The hub that joins a track's sprocket to its drive shaft. Datum: the sprocket's mid-plane, in mm.

- Sprocket: steel plate 12.7 thick, its bore cut to suit the hub.
- Shaft 25.01, with an 8 × 7 × 36 round-ended key standing 3 proud, centred on the datum.
- Circlips on the shaft face the hub at 20 on each side.
- From 9.5 to 15.9 on each side stands a frame plate with a 48 bore; from 15.9 out, a bearing housing with a 47 bore. Neither turns with the hub.
- Torque 80 N m in both directions; mud and water.
- Two a year.

The frame on both sides decides the diameter. The hub's ends turn inside 47 mm bores, so I make it 42 mm across and keep 2.5 mm all round. That still leaves 5.2 mm of wall over the keyway.

It is 40 mm long and fills the space between the circlips, so the key is covered over its whole length. The key's 28 mm straight part carries 6,400 N on 3 mm of height, 76 MPa.

S235 suits this load and welds well to the sprocket. A fillet of 2 mm throat round one side would see about 14 MPa, and it must stay small, since the frame plates stand only 3.2 mm from the sprocket.

Welding would pull a finished bore out of true. The hub is therefore turned with stock inside, welded, and only then bored to 25.04 mm and broached.

The part in CadQuery (millimetres):

```python
"""Sprocket hub."""

import cadquery as cq

EDGE = 0.5  # lead-in on turned edges and seats
SLIP = 0.04
KEYS = {14: (5, 5, 3, 2.3), 17: (5, 5, 3, 2.3), 20: (6, 6, 3.5, 2.8), 25: (8, 7, 4, 3.3)}  # DIN 6885: width, height, depth in shaft, depth in hub
AXLE = 25
SPROCKET_HUB = 20
SPROCKET_BOSS = 42

keyway = cq.Workplane("XY").box(
    AXLE / 2 + KEYS[AXLE][3], KEYS[AXLE][0], 2 * SPROCKET_HUB, centered=(False, True, True)
)

result = (
    cq.Workplane("XY")
    .circle(SPROCKET_BOSS / 2)
    .circle((AXLE + SLIP) / 2)
    .extrude(SPROCKET_HUB, both=True)
    .faces("|Z")
    .edges()
    .chamfer(EDGE)
    .cut(keyway)
)
```
